This is the left half of a switchable magnetic base for a gauge stand. It leads the flux of a rotating magnet down to the machine table. Dimensions are from the base's middle plane and underside.

- The magnet, 29.8 mm diameter and 52 mm long, turns in a 30 mm bore whose axis lies in the middle plane, 29.5 mm up.
- The opposite pole stands 6 mm away. Non-magnetic metal is cast into the gap and must stay locked to this part. It also closes the back of the bore with a 2.5 mm wall, so the 30 mm bore stops 55.3 mm from the front face.
- An M8 stud enters the cast metal 10 mm deep at the top centre and brings 3.9 N m of bending.
- About 0.53 mWb arrives; this half must pull at least 250 N.
- It must sit on flat steel and on columns of 60 to 140 mm diameter.
- A cover's M3 screw enters the front face 19 mm left and 44.5 mm up, reaching 6.2 mm deep.
- Room: 30 mm to the left. Coolant and chips.
- 4,000 a year.

The part must carry flux and be cheap, so it is mild steel S235, sawn from flat bar and milled in open shapes that a cutter reaches.

The foot is 6.5 mm wide and 58 mm long. With 0.53 mWb it runs at 1.4 T and pulls about 295 N by B²A/2µ0; a wider foot would spread the same flux and pull less. Inside it, a flank at 15 degrees forms half of a 150 degree V, which touches columns from 54 to 155 mm.

The cast metal needs something to grip. A dovetail 5 mm deep, widening from 14.2 to 20 mm, stops the halves from parting and leaves 4 mm of cast metal beside the M8 thread. Four blind holes of 4 mm add keys near the corners.

The bore is left at 29.2 mm until the halves are joined, then cut to 30 mm so that both share one cylinder. The M3 hole is 9.5 mm deep, so its tap has run-out.

The part in FreeCAD (millimetres):

```python
"""Left pole. side: -1 the left pole, 1 the right one."""

from math import radians, tan

import FreeCAD as App
import Part
from FreeCAD import Vector

BASE_W, BASE_L, BASE_H, BASE_R = 53, 58, 55, 2
FOOT, VEE = 6.5, 150
GROOVE_W, GROOVE_H, GROOVE_R = 14, 6.5, 2
ROTOR_Z = 29.5
BORE = 30
SEPARATOR = 6
ROUGH_BORE, BORE_L = 29.2, 55.3  # the loose poles are left rough; the cast block is bored to H8 in one cut
DOVE_W, DOVE_DEEP, LEDGE_Z = 20, 5, 47  # the dovetail and the ledge that key each pole
KEY_D, KEY_DEEP, KEY_Y, KEY_Z = 4, 4, 20, (10.5, 51)  # keying holes
PLATE_SCREWS = {-1: (-19, 15), 1: (19, -15)}  # from the rotor's axis, one in each pole
PLATE_SCREW = 3
PLATE_TAP = 8
FRONT, KEY_W = -BASE_L / 2, SEPARATOR + 2 * DOVE_DEEP
VEE_H = (BASE_W / 2 - FOOT - GROOVE_W / 2) / tan(radians(VEE / 2))


def prism(points, direction):
    """A closed outline, extruded along the direction."""
    return Part.Face(Part.makePolygon(points + points[:1])).extrude(direction)


def drilled(d, depth, origin, normal):
    """A hole from the origin down against the normal, with the drill's point."""
    down = normal * -1
    hole = Part.makeCylinder(d / 2, depth, origin, down)
    point = Part.makeCone(d / 2, 0, d / 2 / tan(radians(59)), origin + down * depth, down)
    return hole.fuse(point)


def dovetail_key():
    """The plan of the separator's dovetails, one into each pole."""
    neck, x = DOVE_W / 2 - DOVE_DEEP * tan(radians(30)), SEPARATOR / 2
    half = [(x, -neck), (x + DOVE_DEEP, -DOVE_W / 2), (x + DOVE_DEEP, DOVE_W / 2), (x, neck)]
    return half + [(-u, -v) for u, v in half]


def key_pegs(side):
    return [drilled(KEY_D, KEY_DEEP, Vector(side * SEPARATOR / 2, y, z), Vector(-side, 0, 0))
            for y in (-KEY_Y, KEY_Y) for z in KEY_Z]


def rotor_bore():
    return Part.makeCylinder(BORE / 2, BORE_L, Vector(0, FRONT, ROTOR_Z), Vector(0, 1, 0))


def edges_at(shape, x, z):
    """The lengthwise edge through (x, z)."""
    middle = Vector(x, 0, z)
    return [e for e in shape.Edges if e.CenterOfMass.distanceToPoint(middle) < 1e-4]


side = -1
bored = True

outline = [(SEPARATOR / 2, GROOVE_H), (GROOVE_W / 2, GROOVE_H), (GROOVE_W / 2, VEE_H), (BASE_W / 2 - FOOT, 0),
           (BASE_W / 2, 0), (BASE_W / 2, BASE_H), (SEPARATOR / 2, BASE_H)]
pole = prism([Vector(side * x, FRONT, z) for x, z in outline], Vector(0, BASE_L, 0))
pole = pole.makeFillet(BASE_R, edges_at(pole, side * BASE_W / 2, BASE_H))
pole = pole.makeFillet(GROOVE_R, edges_at(pole, side * GROOVE_W / 2, GROOVE_H))

pole = pole.cut(Part.makeCylinder(ROUGH_BORE / 2, BASE_L, Vector(0, FRONT, ROTOR_Z), Vector(0, 1, 0)))
pole = pole.cut(Part.makeBox(KEY_W, BASE_L, LEDGE_Z - ROTOR_Z, Vector(-KEY_W / 2, FRONT, ROTOR_Z)))
pole = pole.cut(prism([Vector(x, y, ROTOR_Z) for x, y in dovetail_key()], Vector(0, 0, BASE_H)))

for peg in key_pegs(side):
    pole = pole.cut(peg)

x, z = PLATE_SCREWS[side]
pole = pole.cut(drilled(PLATE_SCREW, PLATE_TAP + 1.5, Vector(x, FRONT, ROTOR_Z + z), Vector(0, -1, 0)))
if bored:
    pole = pole.cut(rotor_bore())

result = pole.removeSplitter()
Part.show(result)
```
